This part fixes one wheel's motor carrier to the side of a tracked caravan tug, and lets it shift 2 mm either way along the tug to tension the belt. Datum is the wheel's axle; x points to the tug's nearer end.

- Carrier: flange 65 across, four M5 threads on a 49 circle at 45 degrees to x.
- Body: a flat wall between two ribs 54.4 apart and 4.5 high, centred on the axle. The carrier's flange reaches over them and must not touch them. M8 bolts come out of it at x = -80 and -140.
- On the wall stand a cable grommet, 13.6 across, at x = -11, and an M8 hexagon head at x = -110.
- A tensioning cam pushes at x = -182 with 1.2 kN, on a flat about 5 wide.

The carrier brings 45 N m about the axle and 0.9 kN upwards, 13 mm out from this part. Nothing may stand proud towards the wall. It gets wet. We need 4,000 a year.

A flat plate does all of this, so it is laser-cut from 4.76 mm S235; the screw holes are then countersunk in a jig, and the plate is zinc plated.

It is 54 wide. That leaves 0.2 to each rib, so the ribs stop it from turning under the 45 N m while it still slides. Its thickness holds the carrier's flange 4.76 - 4.5 = 0.26 clear of the ribs. The carrier's four screws each see 45 / 0.0245 / 4 = 459 N. Their heads are sunk in the face that lies on the wall, and the countersink leaves about 1.9 mm of straight hole.

Both M8 bolts pass slots 8.4 wide with 4 mm between their end centres, which is the 2 mm of travel each way. Two slots 17 wide with the same travel clear the grommet and the hexagon head.

The inner end narrows at 45 degrees to a nose 8 wide, so that it bears on one flat of the cam and not on the next.

The part in OpenSCAD (millimetres):

```openscad
// Motor plate.

$fn = 96;
eps = 0.01;

PLATE = 4.76;  // most steel plate
AXLE_Y = 200;
BOLT_PITCH = 60;
TIE_Y = 2 * BOLT_PITCH;
NUT_BAR_SCREW_Y = TIE_Y - BOLT_PITCH / 2;  // the screw whose hexagon head is at x = -110
LEAD_OFFSET = 11;
TENSION = 2;
CAM_R = 18;
CAM_NOSE = 4;
MOTOR_PLATE_W = 54;
CARRIER_PCD = 49;
CARRIER_SCREW_ANGLE = 45;
CLEAR_5 = 5.5;
MOTOR_PLATE_BOLT = TIE_Y - BOLT_PITCH - AXLE_Y;
SUNK_HEAD_D = 11.2;  // ISO 10642 M5

half = MOTOR_PLATE_W / 2;
END_X = 30;
END_R = 10;
SHOULDER_R = 4;

// A plate's inner end, which narrows to bear on one step of the cam.
module cam_end(half) {
    nose = CAM_R - AXLE_Y;
    shoulder = nose + half - CAM_NOSE;
    polygon([[nose, CAM_NOSE], [nose, -CAM_NOSE], [shoulder, 0]]);
    // the shoulders turn through 45 degrees
    for (s = [-1, 1])
        translate([shoulder + SHOULDER_R * tan(45 / 2), s * (half - SHOULDER_R)])
            circle(SHOULDER_R);
}

module outline() {
    hull() {
        for (s = [-1, 1])
            translate([END_X - END_R, s * (half - END_R)])
                circle(END_R);
        cam_end(half);
    }
}

module slot(separation, d) {
    hull()
        for (s = [-1, 1])
            translate([s * separation / 2, 0])
                circle(d = d);
}

// A through hole, countersunk at 90 degrees from the underside.
module countersunk_hole(d, head_d) {
    translate([0, 0, -eps]) {
        cylinder(h = PLATE + 2 * eps, d = d);
        cylinder(h = (head_d - d) / 2 + eps, r1 = head_d / 2 + eps, r2 = d / 2);
    }
}

difference() {
    linear_extrude(PLATE)
        difference() {
            outline();
            for (x = [TIE_Y - AXLE_Y, MOTOR_PLATE_BOLT])
                translate([x, 0])
                    slot(2 * TENSION, 8.4);
            for (x = [-LEAD_OFFSET, NUT_BAR_SCREW_Y - AXLE_Y])  // these clear the grommet and the hexagon head
                translate([x, 0])
                    slot(2 * TENSION, 17);
        }
    for (k = [0:3])
        rotate(CARRIER_SCREW_ANGLE + 90 * k)
            translate([CARRIER_PCD / 2, 0, 0])
                countersunk_hole(CLEAR_5, SUNK_HEAD_D);
}
```
